- Pivot between the forearm cuff and the palm of a child's prosthetic hand, one at each side of the wrist.
- Distances run outward from the cuff ear's inner face:
  - 0 to 5.6 mm: cuff ear, bore 9 mm, with a slot 11.9 × 6.4 mm and 1.4 deep in its inner face. The pin must not turn here.
  - 5.9 to 11.8 mm: palm ear, bore 9 mm, turning through 45° at every grip.
  - 12.1 to 17.3 mm: a round cap that the pin must hold. Its 9 mm bore narrows to 7.9 between 14.7 and 15.9 mm, then opens to 11.
- The skin lies 2 mm of foam away from the inner face, so nothing may stand out there.
- The cap must go on at any turn, by hand.
- Load: up to 210 N along the forearm, when a closed finger is knocked.
- 80 a year, washed with the hand.

Bearing and snap are one piece here, so I choose PETG, which springs back further than PLA. The pin is printed solid, lying on one of two flats 6 mm apart, and its prongs bend along the layers.

The head, 11.5 × 6 × 1.4 mm, sinks flush into the cuff's slot and keys the pin. The 8.7 mm shank keeps its round faces fore and aft, where the load presses. It stays solid past the gap between the ears, where about 48 mm² carry 210 N, or 4.4 MPa.

The slit starts 7.3 mm out. It is 5.2 mm wide inside, which leaves slim prongs, and 1.4 mm at its mouth. Each prong can move 0.7 mm and needs 0.4 to pass the cap's ring, an estimated strain of 1.1%.

The neck is round and the barbs are conical, so the cap snaps on at any angle. Overall length is 17.3 mm, flush with the cap.

The part in FreeCAD (millimetres):

```python
"""Wrist pin. The shank is solid into the palm's ear; then two prongs, with a round neck and conical barbs."""

import FreeCAD as App
import Part
from FreeCAD import Vector

PLAY = 0.3  # the shank on its diameter, the palm's ear on each side
SEAT = 0.2  # room in the cap's ring: on the diameter, and lengthwise before the barbs
FAR = 30  # reach of a cut that runs out of a piece
HEAD_T = 1.4
LEDGE = 1.2  # length of the narrow part of a bore, which the barbs catch behind
WRIST_HOLE, WRIST_FLATS, WRIST_HEAD = 9, 6, 11.5
WRIST_SLIT, WRIST_SLIT_MOUTH = (5.2, 10), 1.4  # it widens behind its mouth, so that the cap strains a prong by 1.1% only
WRIST_BARB, WRIST_BARB_L = 0.4, 1.2
EAR_IN = 33.1
EAR_OUT = 39
CAP_T = 5.2
CAP_RING = WRIST_HOLE - PLAY - 2 * WRIST_BARB  # its bore
CUFF_EAR_T = 5.6
CUFF_EAR_IN = EAR_IN - PLAY - CUFF_EAR_T
WRIST_PIN = EAR_OUT + PLAY + CAP_T - CUFF_EAR_IN

r, neck, catch = (WRIST_HOLE - PLAY) / 2, (CAP_RING - SEAT) / 2, WRIST_PIN - WRIST_BARB_L
notch = catch - SEAT - LEDGE
Y = Vector(0, 1, 0)

pin = Part.makeCylinder(r, notch - LEDGE, Vector(0, 0, 0), Y)
pin = pin.fuse(Part.makeCone(r, neck, LEDGE, Vector(0, notch - LEDGE, 0), Y))
pin = pin.fuse(Part.makeCylinder(neck, catch - notch, Vector(0, notch, 0), Y))

# pressed together, the two barbs make a circle that passes the cap's ring at any turn
for x in (-WRIST_BARB, WRIST_BARB):
    barb = Part.makeCone(CAP_RING / 2, (CAP_RING - SEAT) / 2 - WRIST_BARB, WRIST_BARB_L, Vector(x, catch, 0), Y)
    pin = pin.fuse(barb)

pin = pin.common(Part.makeBox(FAR, 2 * FAR, WRIST_FLATS, Vector(-FAR / 2, -FAR, -WRIST_FLATS / 2)))
head = Part.makeBox(WRIST_HEAD, HEAD_T, WRIST_FLATS, Vector(-WRIST_HEAD / 2, 0, -WRIST_FLATS / 2))
pin = pin.fuse(head).removeSplitter()

slit_l = WRIST_SLIT[1] - WRIST_BARB_L
slit = Part.makeBox(WRIST_SLIT[0], slit_l, 2 * WRIST_FLATS, Vector(-WRIST_SLIT[0] / 2, catch - slit_l, -WRIST_FLATS))
slit = slit.makeFillet(1.5, [e for e in slit.Edges if e.BoundBox.ZLength > WRIST_FLATS])
mouth = Part.makeBox(
    WRIST_SLIT_MOUTH, 4 * WRIST_BARB_L, 2 * WRIST_FLATS,
    Vector(-WRIST_SLIT_MOUTH / 2, catch - 2 * WRIST_BARB_L, -WRIST_FLATS),
)
pin = pin.cut(slit.fuse(mouth))

result = pin.removeSplitter()
Part.show(result)
```
